- One sheet of a servo motor's stator. 240 sheets make a stack 120 long; 720,000 a year.
- Field: six poles, 200 Hz, about 0.75 T in the gap. The rotor is 44 across and needs 0.5 of running gap.
- Winding: 18 coil sides, at 10° and every 20° on. Each has 36 wires of 0.85 bare diameter in a 0.3 liner, and is drawn in from the bore.
- Housing: aluminium, bore 80, heated to 180 °C to take the stack. It must grip the stack when cold.
- Key in the housing at 0°: 8 wide, inner face 38.4 from the axis. It backs up the grip at 18 N m.
- The sheets must be joined into one stack before winding.

The field changes 200 times a second, so the stack is built from thin electrical steel: M400-50A, 0.5 mm, punched in a progressive die.

The outside is 80.1 mm, 0.1 over the housing's bore. The bore is 45 mm, which leaves the 0.5 mm gap. Teeth have parallel sides, 4 mm apart. Each gathers the flux of 7.85 mm of bore, so it carries 0.75 x 7.85/4 = 1.5 T. Behind the slots 6.5 mm of ring remains.

Each slot has about 53 mm² for 20.4 mm² of copper, a fill of 38% that leaves room for liner and wedge. The mouth is 2.2 mm wide, enough for the wires to be drawn through.

Six grooves, 1 mm deep, take the welds that join the stack. The key's notch is 8.2 mm wide. Grooves and notch are all centred behind teeth, where the ring has most steel. The notch is wider than its tooth, though, and leaves 5.2 mm of ring between its corners and the slots beside it.

The model, in CadQuery:

```python
"""Stator lamination."""

import math
import cadquery as cq

SIZE = 91  # the housing, across its flats; the key's depth is reckoned from one of them
STATOR_D = 80
SHEET_T = 0.5
STATOR_BORE, STATOR_SHRINK = 45, 0.1  # the interference eases when hot, so the stack is also bonded, keyed and stopped at both ends
STATOR_KEY = (8, 7, 25)
NOTCH_PLAY = 0.2
LOCK_SUNK = 0.1
SLOTS, TOOTH_W, SLOT_MOUTH, SLOT_FROM, SLOT_CENTRE = 18, 4, 2.2, 23.5, 30.25
WELDS, WELD_GROOVE_D, WELD_GROOVE_DEPTH = 6, 3, 1
FIRST_COIL = 10
HALF = SIZE / 2
SLOT_ANGLE = 360 / SLOTS


def polar(r, angle, *z):
    return (r * math.cos(math.radians(angle)), r * math.sin(math.radians(angle)), *z)


def slot_half_width(x, inset):
    """Between parallel-sided teeth, at x from the axis."""
    half = math.radians(SLOT_ANGLE / 2)
    return (x * math.sin(half) - TOOTH_W / 2 - inset) / math.cos(half)


SLOT_BOTTOM_R = SLOT_CENTRE * math.sin(math.radians(SLOT_ANGLE / 2)) - TOOTH_W / 2


def slot_shape(start, inset):
    """A round-bottomed slot along +x, from start outward, smaller all round by inset."""
    radius = SLOT_BOTTOM_R - inset
    x, y = polar(radius, 90 + SLOT_ANGLE / 2)
    return (
        cq.Workplane("XY")
        .moveTo(SLOT_CENTRE + x, -y)
        .lineTo(start, -slot_half_width(start, inset))
        .lineTo(start, slot_half_width(start, inset))
        .lineTo(SLOT_CENTRE + x, y)
        .threePointArc((SLOT_CENTRE + radius, 0), (SLOT_CENTRE + x, -y))
        .close()
        .extrude(SHEET_T)
    )


WELD_GROOVES = [polar((STATOR_D + WELD_GROOVE_D) / 2 - WELD_GROOVE_DEPTH, SLOT_ANGLE + 360 / WELDS * k) for k in range(WELDS)]
NOTCH_FLOOR, NOTCH_W, NOTCH_CORNER = HALF - LOCK_SUNK - STATOR_KEY[1] - 0.3, STATOR_KEY[0] + NOTCH_PLAY, 0.3

mouth = cq.Workplane("XY").center(SLOT_CENTRE * 3 / 4, 0).rect(SLOT_CENTRE / 2, SLOT_MOUTH).extrude(SHEET_T)
slot = slot_shape(SLOT_FROM, 0).union(mouth)

notch = (
    cq.Workplane("XY")
    .box(NOTCH_W, NOTCH_W, SHEET_T, centered=(False, True, False))
    .edges("|Z")
    .fillet(NOTCH_CORNER)
    .translate((NOTCH_FLOOR, 0, 0))
)

result = (
    cq.Workplane("XY")
    .circle((STATOR_D + STATOR_SHRINK) / 2)
    .circle(STATOR_BORE / 2)
    .extrude(SHEET_T)
    .polarArray(0, FIRST_COIL, 360, SLOTS)
    .eachpoint(lambda loc: slot.val().moved(loc), combine="cut")
    .pushPoints(WELD_GROOVES)
    .circle(WELD_GROOVE_D / 2)
    .cutBlind(SHEET_T)
    .cut(notch)
)
```
